A laboratory heater has a hot metal block that comes up through an opening in a plastic deck. This part fills the gap between them. All sizes are from the centre of the block's top.

- The block's top is 82 x 136 mm with 4 mm corners. It rises 5 mm above a shoulder that is 1 mm wide on the long sides and 4 mm at the ends.
- The deck's opening is 89 x 143 mm with 7.5 mm corners, and flares to about 91.4 x 145.4 mm at its underside. The deck is 2.5 mm thick, and its top is level with the block's.
- The block runs at up to 99 °C, and up to 125 °C in a fault. It must never touch the deck. Screws from below fix it to the case, centred in the opening.
- Spilled water or 70% ethanol must not run down through the gap.
- The part goes on the block first; the deck is then lowered over both.

The gap is 3.5 mm all round, and it must be sealed without a hard, hot bridge from the block to the plastic. A soft ring that is squeezed sideways does that. It is far too soft to hold the block centred; the block's screws do that. I use closed-cell silicone sponge, which stands 200 °C and does not soak up a spill.

The ring is 5 mm wide when free, so the deck squeezes it by 1.5 mm, or 30%. The inside follows the block's 82 x 136 mm outline exactly and is bonded there with silicone adhesive, so the deck cannot drag it off on the way down. The free outside is 92 x 146 mm, only 0.3 mm a side over the flared mouth, so it enters easily.

The height is the block's 5 mm step, which leaves the top flush. With one thickness and plain outlines, a steel-rule die cuts it from 5 mm sheet.

The part in OpenSCAD (millimetres):

```openscad
// Block collar. z = 0 is the block's shoulder, 5 mm below the block's top.

$fn = 96;

BLOCK_TOP = [82, 136];
TOP_R = 4;
STEP = 5;
COLLAR = 5;
eps = 0.01;

// A plate on z = 0 with round corners.
module slab(x, y, z, corner) {
    linear_extrude(height = z)
        offset(r = corner)
            square([x - 2 * corner, y - 2 * corner], center = true);
}

// drawn free: the deck's edge squeezes it sideways
module collar() {
    difference() {
        slab(BLOCK_TOP[0] + 2 * COLLAR, BLOCK_TOP[1] + 2 * COLLAR, STEP, TOP_R + COLLAR);
        translate([0, 0, -eps])
            slab(BLOCK_TOP[0], BLOCK_TOP[1], STEP + 2 * eps, TOP_R);
    }
}

collar();
```
